- Carries a rubbing buffer that stops a springy curved steel sheet as it closes over a beam.
- Datum: the sheet's axis of curvature; x along it from the sheet's middle.
- Sheet: inside radius 88.5 mm, 1.5 thick. At 74 degrees from its crown it has 5.5 mm holes at x 138 and 151, for screws from outside.
- Beam: flat upright side, 68 mm from the middle plane.
- Buffer: nylon sleeve, 16 across, 12 long, 6.4 bore, its axis along x. It must touch the beam when the sheet is closed, between x 172 and 184.
- Nothing but the buffer may touch the beam.
- Load: with the shield on its side, at most 93 N of weight rests on two buffers, so 47 N each.
- Wet and gritty. Four per robot, 80 a year.

The buffer's place follows from the beam: its axis must lie (68 + 8) / sin 74° = 79.1 mm from the sheet's axis. I need a small block that holds it there.

The block is 40 mm long and 16 mm wide, milled from 6061-T6. Its back is curved to the sheet's inside radius, less 0.04 mm for a film of sealant, so it doesn't rock or dent the sheet. The inner face lies at 74 mm, which keeps its nearest corner 0.9 mm off the beam while the buffer touches.

Two M5 threads in the back take the screws through the sheet and stop 2 mm short of the inner face. An M6 thread in the end face holds the buffer, which stands free beyond the block. At 47 N the screws are barely loaded, so the sizes come from room for threads. Outline and curved back are cut in one set-up.

CAD program (build123d, mm):

```python
"""Stop lug. The sheet (carrier) closes until the buffers on four of these lie on the sides of the beam (bolster). Its back fits the sheet, on a film of sealant.

The origin is on the sheet's axis, at the sheet's middle; z points out through the lug, 74 degrees from the sheet's crown.
"""

import math
from dataclasses import dataclass, replace
from build123d import *

PITCH = {3: 0.5, 4: 0.7, 5: 0.8, 6: 1, 8: 1.25, 12: 1.5, 20: 1.5, 25: 1.5}
CLEARANCE = {3: 3.4, 4: 4.5, 5: 5.5, 6: 6.6, 8: 9}
COUNTERBORE = {3: 6.5, 4: 8, 5: 10, 6: 11, 8: 15}
CAP = "ISO4762"
FLUSH = "ISO10642"
BUTTON = "ISO7380"
BOND_GAP = 0.04  # film of sealant between the lug's back and the sheet
SHIELD_R = 105
SHIELD_T = 15
CARRIER_T = 1.5
CARRIER_R = SHIELD_R - SHIELD_T
LINING_R = CARRIER_R - CARRIER_T
BOLSTER_Y = 68
LUG_ANGLE, LUG_XS, LUG_W, LUG_FOOT, BUFFER = 74, (132, 172), 16, 74, (6.4, 16, 12)
BUFFER_R = (BOLSTER_Y + BUFFER[1] / 2) / math.sin(math.radians(LUG_ANGLE))
X = Vector(1, 0, 0)
UP, DOWN = (Align.CENTER, Align.CENTER, Align.MIN), (Align.CENTER, Align.CENTER, Align.MAX)
CUT, KEEP = Mode.SUBTRACT, Mode.INTERSECT


def across(x):
    """Sketch plane (y, z) that extrudes to the rear."""
    return Plane.YZ.offset(x)


def facing(point, out):
    """A place at point whose z points out of the work."""
    return Plane(point, z_dir=out).location


def area(us, vs, radius=0, mode=Mode.ADD):
    """A rectangle between limits, in the open sketch."""
    with Locations((sum(us) / 2, sum(vs) / 2)):
        size = abs(us[1] - us[0]), abs(vs[1] - vs[0])
        RectangleRounded(*size, radius, mode=mode) if radius else Rectangle(*size, mode=mode)


def bore(places, d, depth, lead_in=0):
    with Locations(*places):
        Cylinder(d / 2, depth, align=DOWN, mode=CUT)
        if lead_in:
            Cone(d / 2, d / 2 + lead_in, lead_in, align=DOWN, mode=CUT)


def tap(places, d, depth):
    """A thread, and its core hole three pitches deeper."""
    bore(places, d, depth)
    bore(places, d - PITCH[d], depth + 3 * PITCH[d])


@dataclass(frozen=True)
class Screws:
    """Screws of one size. A seat is the face under a head; grip is what they pass before their thread, sunk their counterbore."""
    norm: str
    d: int
    length: int
    grip: float
    seats: list
    sunk: float = 0

    def on(self, places):
        return replace(self, seats=[place * seat for place in places for seat in self.seats])

    def clear(self):
        if self.grip:
            bore(self.seats, CLEARANCE[self.d], self.grip)
        with Locations(*self.seats):
            if self.norm == FLUSH:
                Cone(CLEARANCE[self.d] / 2, 1.12 * self.d, 1.12 * self.d - CLEARANCE[self.d] / 2, align=DOWN, mode=CUT)
            if self.sunk:
                Cylinder(COUNTERBORE[self.d] / 2, self.sunk, align=UP, mode=CUT)

    def thread(self, depth=0):
        tap([seat * Pos(0, 0, -self.grip) for seat in self.seats], self.d, depth or self.length - self.grip + 2 * PITCH[self.d])

    def end_threads(self):
        """(male, diameter, pitch, from, to) of each screw's thread along the axis of a turned piece."""
        spans = [sorted((seat * Pos(0, 0, -z)).position.Z for z in (self.grip, self.length + 2 * PITCH[self.d])) for seat in self.seats]
        return [(False, self.d, PITCH[self.d], *span) for span in spans]

    def tapped_holes(self):
        """For the thread list of a bought unit."""
        spans = [[tuple((seat * Pos(0, 0, -z)).position) for z in (self.grip, self.length + 2 * PITCH[self.d])] for seat in self.seats]
        return [{"male": False, "d": self.d, "pitch": PITCH[self.d], "from": a, "to": b} for a, b in spans]


LUG_SCREWS = Screws(BUTTON, 5, 10, CARRIER_T, [Pos(LUG_XS[0] + x, 0, CARRIER_R) for x in (6, 19)])
BUFFER_SCREW = Screws(CAP, 6, 20, BUFFER[2], [facing((LUG_XS[1] + BUFFER[2], 0, BUFFER_R), X)])

with BuildPart() as lug:
    with BuildSketch(across(LUG_XS[0])):
        Circle(LINING_R - BOND_GAP)
        area((-LUG_W / 2, LUG_W / 2), (LUG_FOOT, SHIELD_R), mode=KEEP)
    extrude(amount=LUG_XS[1] - LUG_XS[0], dir=X)
    LUG_SCREWS.thread()
    BUFFER_SCREW.thread()

result = lug.part
```
